Two 8 mm cables must be held behind a panel-mounted switch so that no pull reaches its terminals, and so that panel, switch and cables can be drawn out together through a 64 x 66 mm window for wiring. Measured from the switch's axis at the panel's back, the switch body is 48 mm wide, 40 mm high and 46 mm deep, has an 8 mm shaft that needs a 12 mm hole, and four M4 screws on a 30 mm square, and clamps this piece into a recess in the panel, 54 mm wide, 62 mm high and 2.66 mm deep, centred on the axis; the cables need about 80 mm between clips and terminals to fan out into their cores. Each clip has one M5 x 8 screw, through a 1 mm washer and 1.8 mm of clip, with the two screws 14 mm apart, the cables may drag with 50 N, and 300 are made a year for a slightly damp steel column.

The piece needs a face between switch and panel and a shelf behind the switch, so it is one laser-cut strip of 2.66 mm S235 with a single bend, zinc-plated against damp.

The upright is 48 mm wide, like the switch's body, and is held by the switch's own four screws. It needs no fixings of its own. The shelf's top lies 26 mm below the axis, 6 mm under the body, and its underside clears the window's lower edge by 4.3 mm on the way out. The clip screws stick out 8 - 1.8 - 1 - 2.66 = 2.5 mm below it, which leaves 1.8 mm; screws 10 mm long would catch.

The shelf runs back 140 mm, with the two clip screws at 132 mm. That is 86 mm behind the terminals, which gives the cores room to fan out. A drag of 50 N there bends the strip at its corner with about 6.5 N m / 56.6 mm³ = 115 MPa. The M5 threads are tapped straight into the sheet, which saves two loose nuts. Rounded corners spare the cables.

The model, in FreeCAD:

```python
"""Cable bracket. Its upright lies between the panel and the body of the switch, here called the isolator; its shelf holds the cable clips behind the terminals."""

import math

import FreeCAD as App
import Part
from FreeCAD import Vector

COVER_HOLE = 4.5  # ISO 273, medium
CARRIER_T = 2.66
CARRIER_BEND = 3
CARRIER_W = 48
CARRIER_R = 4
CARRIER_TOP = 22  # above the isolator's axis
CARRIER_DROP = 26  # from the axis to the top of its shelf
CARRIER_DEPTH = 140
CARRIER_SCREW = 5
CLIP_PITCH = 14
CLIP_DEPTH = 132
CLIP_HOLES = [Vector(side * CLIP_PITCH / 2, -CARRIER_DROP, -CLIP_DEPTH) for side in (-1, 1)]
ISOLATOR_FIXING = 30
ISOLATOR_HOLE = 12


def point(y, z):
    return Vector(-CARRIER_W / 2, y, z)


def bend(radius):
    """The start, middle and end of a bend's arc, from the upright to the shelf."""
    y, z = -CARRIER_DROP + CARRIER_BEND, -CARRIER_BEND
    d = radius * math.sqrt(0.5)
    return point(y, z + radius), point(y - d, z + d), point(y - radius, z)


outer = bend(CARRIER_BEND + CARRIER_T)
inner = bend(CARRIER_BEND)
upright_end = Part.makePolygon([inner[0], point(CARRIER_TOP, 0), point(CARRIER_TOP, CARRIER_T), outer[0]])
shelf_end = Part.makePolygon([
    outer[2],
    point(-CARRIER_DROP - CARRIER_T, -CARRIER_DEPTH),
    point(-CARRIER_DROP, -CARRIER_DEPTH),
    inner[2],
])
side = Part.Wire(
    upright_end.Edges + [Part.Arc(*outer).toShape()] + shelf_end.Edges + [Part.Arc(*reversed(inner)).toShape()]
)
bracket = Part.Face(side).extrude(Vector(CARRIER_W, 0, 0))

# the only edges as long as the sheet is thick are those at the corners of its two ends
corners = [e for e in bracket.Edges if abs(e.Length - CARRIER_T) < 1e-4]
bracket = bracket.makeFillet(CARRIER_R, corners)

holes = [Part.makeCylinder(ISOLATOR_HOLE / 2, CARRIER_T)]
for x in (-ISOLATOR_FIXING / 2, ISOLATOR_FIXING / 2):
    for y in (-ISOLATOR_FIXING / 2, ISOLATOR_FIXING / 2):
        holes.append(Part.makeCylinder(COVER_HOLE / 2, CARRIER_T, Vector(x, y, 0)))
for at in CLIP_HOLES:
    holes.append(Part.makeCylinder(CARRIER_SCREW / 2, CARRIER_T, at, Vector(0, -1, 0)))

result = bracket.cut(holes)
Part.show(result)
```
